On our transmitter each thumb stick comes up through a window, and dust and fingers must not get in beside it. Design the cover that moves with the stick. All heights are above the stick's pivot. The lever is 4 mm round up to a shoulder at 8.2 mm, then has two flats 3 mm apart up to 12 mm. It tilts 25 degrees in both directions at once. A knob with a 5 mm shank goes on top, its lower end at 12.2 mm. The fixed cap round the stick is hollowed to a 16.4 mm radius about the pivot. The corners of its window lie 45 degrees from the upright axis. The stick module reaches up to 4.6 mm and 11 mm to the side; its circuit board lies 7.4 mm below the pivot. A thumb may press down with 20 N. Make 200,000 a year.

A cover centred on the pivot keeps the same gap at every angle, so I use part of a sphere. Its radius is 15.9 mm, which leaves 0.5 mm to the cap.

The question is how far down it must reach. With 25 degrees on both axes the lever leans 35 degrees. The window's corner is at 45 degrees, so the dome must cover 80 degrees from its own axis. I give it 81.

It is moulded in ABS with a 1.2 mm wall. A boss in the middle joins the stick together: from below it presses onto the lever's flats, so it can't turn, and from above it has a tapered socket with a 0.06 mm gap for the knob's cement. Under a thumb the boss rests on the lever's two shoulders, about 1.8 mm² in all, so 20 N gives 11 MPa, well within what ABS bears.

CAD program (build123d, mm):

```python
"""Stick dome."""

import functools
import math
from build123d import *

DRAFT = 1
GLUE_GAP = 0.06
DOME_R = 15.9
DOME_WALL = 1.2
DOME_ANGLE = 81
LEVER_D = 4
LEVER_FLATS = 3
LEVER_SEAT = 8.2
SHANK_L = 4.6
KNOB_LOW = 16.8
KNOB_FOOT_D = 5


def lean(height, angle=DRAFT):
    return height * math.tan(math.radians(angle))


def cone(x, y, z0, z1, d0, d1):
    """An upright pin, boss or hole from diameter d0 at z0 to d1 at z1."""
    foot = Plane((x, y, z0))
    return Solid.make_cylinder(d0 / 2, z1 - z0, foot) if d0 == d1 else Solid.make_cone(d0 / 2, d1 / 2, z1 - z0, foot)


def lever_end(less=0.0):
    """The 4 mm stick lever with two flats."""
    with BuildSketch(Plane.XY.offset(LEVER_SEAT)) as end:
        Circle((LEVER_D - less) / 2)
        Rectangle(LEVER_D, LEVER_FLATS - less, mode=Mode.INTERSECT)
    return end.sketch


@functools.cache
def make_stick_dome():
    """Dome about the stick's pivot, which shuts the cap's window even with the stick in a corner."""
    with BuildPart() as dome:
        Sphere(DOME_R)
        Sphere(DOME_R - DOME_WALL, mode=Mode.SUBTRACT)
        split(bisect_by=Plane.XY.offset(DOME_R * math.cos(math.radians(DOME_ANGLE))))
        add(cone(0, 0, LEVER_SEAT, DOME_R - DOME_WALL, LEVER_D + 2.2, KNOB_FOOT_D + 3))  # boss: the lever from below, the knob's shank from above
        extrude(lever_end(0.05), KNOB_LOW - SHANK_L - LEVER_SEAT, mode=Mode.SUBTRACT)
        add(cone(0, 0, KNOB_LOW - SHANK_L, KNOB_LOW, KNOB_FOOT_D + 2 * (GLUE_GAP - lean(SHANK_L)), KNOB_FOOT_D + 2 * GLUE_GAP), mode=Mode.SUBTRACT)
    return dome.part


result = make_stick_dome()
```
